- Rear end of a robot's forearm: bolts to the elbow and is welded to the forearm's tube.
- Datum: the elbow's flat face, forward positive.
- Elbow: bore 190 mm, 10 deep; 12 M12 threads on a 240 mm circle; one 10 mm dowel at 120 mm radius, midway between two threads and 12 mm proud, for angle only. The face may be 265 mm across.
- Steel tube, 150 outside and 134 inside, cut square, starting at +97 mm.
- Ball bearing, 95 outside × 18, from −4 to +14 mm.
- Shaft seal, 80 outside × 8, from +20 to +28 mm. The shaft through it is 60 mm.
- Bending 5 kN m held, 12 kN m at peak.
- Bearing and seal seats must run true after welding.
- Yearly number: 200.

All its seats are round and on one axis, so it is turned from S355, which welds well to the tube.

The flange is 265 mm across and 22 mm thick. At the 12 kN m peak the most loaded of 12 screws sees 4 × 12 / (12 × 0.24) = 17 kN, well below an M12's preload. In front of it the body tapers to the tube's 150 mm, with a 16 mm radius at the flange.

The pilot centres the piece. The dowel therefore enters a radial slot and fixes only the angle.

At the front a spigot reaches 25 mm into the tube and backs the weld. A bevel and a 4 mm root gap let the weld fuse right through the wall, and the tube can stay square-cut.

Welding distorts, so the pilot, flange face, bearing seat and seal bore keep 1 mm of stock. They are finished in line once the forearm is welded and stress-relieved.

The model, in CadQuery:

```python
"""Forearm root. z runs forward along its axis; the elbow's flat face is at z = 190."""

import cadquery as cq

DOWEL_D = 10
NECK_X = 190
NECK_D = 265
NECK_BORE = 190
FOREARM_D, FOREARM_WALL, FOREARM_TUBE = 150, 8, (287, 1353)
ROOT_GAP, ROOT_STEP, WELD_GROOVE = 4, 1.5, 12
FOREARM_SPIGOT_L = 25
CLEAR = {12: 13.5}
BEARINGS = {"6012": (60, 95, 18)}
LIP_SEALS = {"Root": (60, 80, 8)}
LEAD_IN = 0.5
SNUG = 0.014
SLIP = 0.03  # the play of a dowel in the piece that is set down on it

NECK_DOWEL = (120, 0)
TUBE_SPIGOT = FOREARM_D / 2 - FOREARM_WALL - 0.2
SPIGOT_BORE = round(TUBE_SPIGOT) - 6
ROOT_SEAT = (BEARINGS["6012"][1] - SNUG) / 2
ROOT_END = NECK_X - 8
ROOT_PILOT = NECK_BORE / 2 - 0.03
ROOT_SEAL_BORE = LIP_SEALS["Root"][1] / 2
TUBE_END = FOREARM_TUBE[0]
SPIGOT_END = TUBE_END + FOREARM_SPIGOT_L

# radius, z
FOREARM_ROOT = [
    (ROOT_SEAT + LEAD_IN, ROOT_END),
    (NECK_BORE / 2 - LEAD_IN, ROOT_END),
    (ROOT_PILOT, ROOT_END + LEAD_IN - 0.03),
    (ROOT_PILOT, NECK_X),
    (NECK_D / 2, NECK_X),
    (NECK_D / 2, NECK_X + 22),
    (88, NECK_X + 22),
    (FOREARM_D / 2, TUBE_END - WELD_GROOVE),
    (TUBE_SPIGOT + ROOT_STEP, TUBE_END - ROOT_GAP),
    (TUBE_SPIGOT + ROOT_STEP, TUBE_END - LEAD_IN),
    (TUBE_SPIGOT + ROOT_STEP - LEAD_IN, TUBE_END),
    (TUBE_SPIGOT, TUBE_END),
    (TUBE_SPIGOT, SPIGOT_END - LEAD_IN),
    (TUBE_SPIGOT - LEAD_IN, SPIGOT_END),
    (SPIGOT_BORE, SPIGOT_END),
    (SPIGOT_BORE - 4, NECK_X + 42),
    (36, NECK_X + 33),
    (36, NECK_X + 28),
    (ROOT_SEAL_BORE, NECK_X + 28),
    (ROOT_SEAL_BORE, NECK_X + 14 + LEAD_IN),
    (ROOT_SEAL_BORE + LEAD_IN, NECK_X + 14),
    (ROOT_SEAT, NECK_X + 14),
    (ROOT_SEAT, ROOT_END + LEAD_IN),
]
# radius, z, corner radius
CORNERS = [
    (NECK_D / 2, NECK_X + 22, 3),
    (88, NECK_X + 22, 16),
    (SPIGOT_BORE - 4, NECK_X + 42, 8),
]

profile = cq.Sketch().polygon(FOREARM_ROOT + FOREARM_ROOT[:1])
for r, z, corner in CORNERS:
    profile = profile.reset().vertices(cq.selectors.NearestToPointSelector((r, z, 0))).fillet(corner)
profile.reset()

piece = cq.Workplane("XZ").placeSketch(profile).revolve(360, (0, 0, 0), (0, 1, 0))

neck_holes = (
    cq.Workplane("XY", origin=(0, 0, NECK_X))
    .polarArray(120, 15, 360, 12)
    .circle(CLEAR[12] / 2)
    .extrude(22)
)

# the pilot centres it; the dowel only clocks it
keyseat = (
    cq.Workplane("XY", origin=(*NECK_DOWEL, NECK_X))
    .slot2D(DOWEL_D + 4, DOWEL_D + SLIP)
    .extrude(14)
)

result = piece.cut(neck_holes).cut(keyseat)
```
